Someone rolls a TV stand's barn door sideways with this part, normally with less than 10 N, but may also tug it straight out with 100 N. It sits upright on a flat strip, 50 mm wide, and is held from behind by two M4 screws 96 mm apart that reach 7 mm past the strip's face. Fingers must fit behind it, and it should look like dark forged ironwork at a low price; the yearly need is 40,000.

Forged looks at a low price point to die-cast zinc, painted black: domed roses, collars and a bow that swells toward the middle cost nothing extra once they're in the mould.

The bow stands 30 mm out and leaves 24 mm for fingers. At its middle it is 12.5 x 6 mm. A 100 N tug there, taken as a beam on posts 96 mm apart, gives 2.4 Nm and about 54 MPa, well within what zinc bears. The bow is 6 mm thick along the grip and thickens to 9.5 mm at its feet.

The mould parts in the plane of the bow, and a slide forms the seats and cores the screw holes. These are 11 mm deep and tapped M4 for 8.5 mm, so the 7 mm of screw never bottoms. Overall it is 130 mm long, with roses 19 mm wide that sit well within the strip.

The part in FreeCAD (millimetres):

```python
"""Handle."""

import math

import FreeCAD as App
import Part
from FreeCAD import Vector

HANDS = (-1, 1)  # the handle's two posts, along y
HANDLE_L, COLLAR_D = 130, 13
HANDLE_PITCH = 96  # the standard 96 mm centres, M4 from behind
ROSE_L, ROSE_W, ROSE_H, ROSE_CROWN, ROSE_EDGE = 24, 19, 4.5, 40, 1.5
BOW = [(48, 2, 0, 10.5, 9.5), (48, 9, 5, 8.5, 8), (46, 16, 30, 8, 7), (40, 21.5, 60, 8, 6), (29, 25, 79, 10, 6), (15, 26.5, 86, 12, 6), (0, 27, 90, 12.5, 6)]
M4_CORE, M4_THREAD_L, M4_CORE_L = 3.3, 8.5, 11


def bore(body, points, d, depth):
    """Holes up into the body from these points of its underside."""
    return body.cut([Part.makeCylinder(d / 2, depth, p) for p in points])


def handle_casting():
    """A bow that swells in the middle, on two domed roses with a collar at each post; it lies along y and stands on z = 0."""
    rows = BOW + [(-y, z, 180 - lean, *size) for y, z, lean, *size in BOW[-2::-1]]

    # the sphere lies on its side, which keeps its seam and poles off the dome
    crown = (
        Part.makeSphere(ROSE_CROWN)
        .rotated(Vector(0, 0, 0), Vector(0, 1, 0), 90)
        .translated(Vector(0, 0, ROSE_H - ROSE_CROWN))
    )
    r = ROSE_W / 2
    s = ROSE_L / 2 - r
    outline = Part.Wire([
        Part.LineSegment(Vector(r, -s, 0), Vector(r, s, 0)).toShape(),
        Part.Arc(Vector(r, s, 0), Vector(0, s + r, 0), Vector(-r, s, 0)).toShape(),
        Part.LineSegment(Vector(-r, s, 0), Vector(-r, -s, 0)).toShape(),
        Part.Arc(Vector(-r, -s, 0), Vector(0, -s - r, 0), Vector(r, -s, 0)).toShape(),
    ])
    rose = Part.Face(outline).extrude(Vector(0, 0, ROSE_H + 1)).common(crown)
    dome = next(f for f in rose.Faces if isinstance(f.Surface, Part.Sphere))
    rose = rose.makeFillet(ROSE_EDGE, dome.Edges)

    sections = []
    for y, z, lean, wide, thick in rows:
        a = math.radians(lean)
        centre = Vector(0, y, z)
        major = centre + Vector(wide / 2, 0, 0)
        minor = centre + Vector(0, math.cos(a), math.sin(a)) * (thick / 2)
        sections.append(Part.Wire(Part.Ellipse(major, minor, centre).toShape()))
    bow = Part.makeLoft(sections, True, False, False, 8)

    # the collar is a ball cut off 30 degrees below its equator
    collar = Part.makeSphere(COLLAR_D / 2, Vector(0, 0, COLLAR_D / 4), Vector(0, 0, 1), -30, 90, 360)

    rose_y = (HANDLE_L - ROSE_L) / 2
    casting = rose.translated(Vector(0, -rose_y, 0)).fuse([rose.translated(Vector(0, rose_y, 0)), bow])
    for e in HANDS:
        casting = casting.fuse(collar.translated(Vector(0, e * HANDLE_PITCH / 2, 0)))
    return casting.removeSplitter()


posts = [Vector(0, e * HANDLE_PITCH / 2, 0) for e in HANDS]
handle = handle_casting()
handle = bore(handle, posts, M4_CORE, M4_CORE_L)
handle = bore(handle, posts, 4, M4_THREAD_L)

result = handle
Part.show(result)
```
